In a robot's wrist, a tilting housing swings between two cheeks. A reducer locates it on one side. On the other we need a hollow journal, fixed in the cheek, that supports the housing and lets a drive shaft through.

Distances run outward from the wrist's middle plane.

- Cheek: bore 56 from 45 to 58, then a recess 70 across to the outer face at 62. A cover lies on that face, with an oil-filled pocket 66 across over the journal.
- Housing: a 6811 bearing (55 bore) at 27 to 36, whose inner ring must slide endwise, and a lip seal for 55 at 36 to 44.
- Drive shaft: a 3203 NR bearing, 40 outside, at 44.5 to 62. Its 44.6 mm snap ring bears 3.18 from the inner end.

Oil must pass from the cheek into the housing, past the shaft's bearing. Radial load reaches about 4 kN. Make 400 a year.

Three round fits on one axis make this a turned sleeve of 42CrMo4 with its seats ground.

The journal is 54.98 across, so the standing inner ring slides and the reducer alone locates the housing. The seal runs on the same diameter, and a cone at the free end leads its lip on. In the cheek a 56.01 seat presses in only lightly, which keeps the inner bearing's clearance. A flange of 69.6 by 4 fills the recess, and the cover laps it, so no screws are needed.

Inside, the 40 mm seat ends at a shoulder for the snap ring, and the bore then opens to 45.5. Four oil ways of 4 mm run past the bearing at 23.5 radius and break into this wider bore.

The load acts 13.5 mm from the cheek: 4 kN × 13.5 = 54 Nm, less than 10 MPa in a 4.7 mm wall.

The model, in CadQuery:

```python
"""Trunnion."""

import cadquery as cq

LEAD = 0.5  # lead-in chamfer
TIGHT = 0.005
SLIP = 0.01
SNUG = 0.01
B3203_OUTSIDE, B3203_WIDTH = 40, 17.5
B6811_BORE, B6811_WIDTH = 55, 9
SNAP_DEPTH = 3.18
SNAP_RECESS = 45.5
GAP = 45
CHEEK = 62
CROSS_BEARING_AT = CHEEK - B3203_WIDTH
TRUNNION_RECESS_FLOOR, TRUNNION_RECESS_D = CHEEK - 4, 70
TRUNNION_SEAT_D = B6811_BORE + 1
LID_SEAT_TOP = GAP - 1
TILT_SEAL_WIDTH = 8
TILT_BEARING_AT = LID_SEAT_TOP - TILT_SEAL_WIDTH - B6811_WIDTH

TRUNNION_END = TILT_BEARING_AT - 3.5
TRUNNION_TRACK = B6811_BORE - 2 * SLIP  # g6: the bend reducer locates the tilt housing, and this bearing's standing ring slides

track = TRUNNION_TRACK / 2
seat = TRUNNION_SEAT_D / 2 + TIGHT
flange = (TRUNNION_RECESS_D - 0.4) / 2
bore = (B3203_OUTSIDE - SNUG) / 2
recess = SNAP_RECESS / 2
shoulder = CROSS_BEARING_AT + SNAP_DEPTH

TRUNNION = [
    (track - 2, TRUNNION_END),  # A cone at the shoulder of a seal's track, ISO 6194
    (track, TRUNNION_END + 3.5),
    (track, GAP),
    (seat, GAP),
    (seat, TRUNNION_RECESS_FLOOR),
    (flange, TRUNNION_RECESS_FLOOR),
    (flange, CHEEK - LEAD),
    (flange - LEAD, CHEEK),
    (bore, CHEEK),
    (bore, shoulder + LEAD),
    (bore + LEAD, shoulder),
    (recess, shoulder),
    (recess, TRUNNION_END + LEAD),
    (recess + LEAD, TRUNNION_END),
]

result = (
    cq.Workplane("XZ")
    .polyline(TRUNNION)
    .close()
    .revolve(360, (0, 0, 0), (0, 1, 0))
    .copyWorkplane(cq.Workplane("XY", origin=(0, 0, CHEEK)))
    .polarArray(23.5, 45, 360, 4)
    .circle(4 / 2)
    .cutBlind(40 - CHEEK)
)
```
